The trailing arm of a nose landing gear hinges on this pin and swings 35°. Measured each way from mid-plane, bronze bushes in the housing's lugs support it from 33 to 57 mm and lined bushes in the arm from 60 to 80 mm, all with 25 mm bores. The arm's outer faces are at 81 mm. Beyond them a towing spool goes on each end, with a socket 20 mm wide and 12 mm deep and an 11 mm hole through its floor; it must sit tight without squeezing the arm. The hardest landing loads the hinge with 48 kN. The hinge works in slush and grit, and 40 pins a year are needed.

Each side carries 24 kN between bush centres 25 mm apart. That bends the pin with 600 Nm at most, and a solid 25 mm section sees about 390 MPa. Hardened 42CrMo4 yields near 930 MPa, so the diameter is enough.

The body is 24.95 mm across and 162.2 mm long, 0.1 mm longer than the arm on each side. The spools clamp on its shoulders and leave the arm free. Spigots of 19.95 × 11 mm centre them and stop short of the sockets' floors.

Each end has a blind M10 thread 21 mm deep for the spool's screw. The drilled holes end 67 mm from the middle, outside the lugs where bending peaks. The pin is turned, hardened, ground and chromed against wear and rust.

CAD program (CadQuery, mm):

```python
"""Knee pin."""

import cadquery as cq

RUN = 0.05
END_PLAY = 0.2
EDGE = 0.5
PITCH = {3: 0.5, 5: 0.8, 6: 1, 8: 1.25, 10: 1.5, 12: 1.75}
BIG_BOLT = 10
BIG_DEPTH = 21
FORK_OUT = 162
KNEE_PIN = 25
SPIGOT = (20, 11)


def turned(d, length):
    """A round bar along Z, centred, with chamfered rims."""
    return cq.Workplane("XY").cylinder(length, d / 2).edges("%CIRCLE").chamfer(EDGE)


def tapped(body, face, d, depth):
    """A blind threaded hole into an end face, with its pilot."""
    pitch = PITCH[d]
    return (
        body.faces(face)
        .workplane()
        .cboreHole(tap_drill(d, pitch), d, depth, depth + 2.5 * pitch)
    )


def tap_drill(d, pitch):
    return round(d - pitch + 0.01, 1)


grip = FORK_OUT + END_PLAY
p = turned(KNEE_PIN - RUN, grip).union(turned(SPIGOT[0] - RUN, grip + 2 * SPIGOT[1]))
for face in ("<Z", ">Z"):
    p = tapped(p, face, BIG_BOLT, BIG_DEPTH)

result = p
```
